- The long upper side of a single bed. It hides the slatted base, keeps the mattress in place and serves as a seat edge.
- Heights are from the floor. It fits between two end panels 2014 mm apart.
- Each end panel offers two cam bolts, at heights 396 and 460, and two dowels, at 364 and 428. All stand 7.5 mm behind the rail's inner face. Cams are 15 mm across and 12 mm deep, centred 34 mm from the end; 8 mm dowels reach 20 mm in.
- A wooden ledge 46 mm wide, from 335 to 365, carries it along the inner face, over supports up to 495 mm apart.
- The mattress starts at 423. Storage fronts end at 300 and need finger room above them.
- A sitter puts 1100 N anywhere on it, 1.5 times that in reserve.
- The outer face is on show. 10,000 a year, left and right.

A sitter puts just 1100 x 495 / 4 / 84,700 = 1.6 MPa on the rail, so base and mattress set its depth. It runs from 330 to 500 mm: 30 mm of finger room below, and 77 mm of mattress held above.

Faced particleboard, 18 mm thick, is sawn to 2014 x 168 mm and banded along both long edges. Cam bores 12 mm deep leave 6 mm towards the visible face. Bolt holes of 8 mm run 34 mm in from the ends to meet them, with dowel holes 20 mm deep beside them.

Along the ledge, six screw pilots and four dowel holes sit 160 mm apart, so weight passes down close to where it lands. The dowels take the shear. The last fixing is 287 mm from each end, which leaves the end free to find its own dowels.

The pattern is the same from either end, so one rail fits both sides of the bed.

The part in CadQuery (millimetres):

```python
"""Side rail, lying flat with its inner face up at z = 0. Y points up in the bed, and y = 0 is 415 mm above the floor."""

import cadquery as cq

LENGTH = 2050
HEIGHT = 500
BOARD, BAND = 18, 1  # a board is cut smaller by the band on each edge that shows
INSIDE_L = LENGTH - 2 * BOARD
RAIL_H = 170
RAIL_Z = HEIGHT - RAIL_H / 2
TOP_Z = 275
STRIP_H = 60  # up to the ledge
LEDGE_H = 30
BASE_Z = TOP_Z + STRIP_H + LEDGE_H
LEDGE_Z = BASE_Z - LEDGE_H / 2
DOWEL_D = 8
EDGE_DEPTH, FACE_DEPTH = 20, 11  # a dowel reaches the floor of its edge hole, and is shut in by the face hole
CAM_D, CAM_DEPTH, CAM_SET, CAM_AXIS = 15, 12, 34, 7.5  # 15 mm cam connector, drilling distance 34
BOLT_HOLE = 8
PILOT_D = 2.8
PILOT_IN_FACE = 14.5
RAIL_CAM_Z, RAIL_DOWEL_Z = (396, 460), (364, 428)
LEDGE_SCREW_AT, LEDGE_DOWEL_AT = (80, 400, 720), (240, 560)  # the rail's ends stay free to find their dowels


def both(*sizes):
    return sorted({side * size for size in sizes for side in (-1, 1)})


def spots(xs, ys):
    return [(x, y) for x in xs for y in ys]


def end_holes(ys, diameter, depth):
    left, right = (
        cq.Workplane("YZ", origin=(side * INSIDE_L / 2, 0, -CAM_AXIS))
        .pushPoints(spots(ys, [0]))
        .circle(diameter / 2)
        .extrude(-side * depth)
        for side in (-1, 1)
    )
    return left.add(right).combine()


RAIL_CAM_Y = [z - RAIL_Z for z in RAIL_CAM_Z]
RAIL_CAMS = spots(both(INSIDE_L / 2 - CAM_SET), RAIL_CAM_Y)
LEDGE_DOWELS = spots(both(*LEDGE_DOWEL_AT), [LEDGE_Z - RAIL_Z])

rail = (
    cq.Workplane("XY")
    .rect(INSIDE_L, RAIL_H - 2 * BAND)
    .extrude(-BOARD)
    .pushPoints(RAIL_CAMS)
    .hole(CAM_D, CAM_DEPTH)
    .cut(end_holes(RAIL_CAM_Y, BOLT_HOLE, CAM_SET))
    .cut(end_holes([z - RAIL_Z for z in RAIL_DOWEL_Z], DOWEL_D, EDGE_DEPTH))
    .pushPoints(spots(both(*LEDGE_SCREW_AT), [LEDGE_Z - RAIL_Z]))
    .hole(PILOT_D, PILOT_IN_FACE)
    .pushPoints(LEDGE_DOWELS)
    .hole(DOWEL_D, FACE_DEPTH)
)

result = rail
```
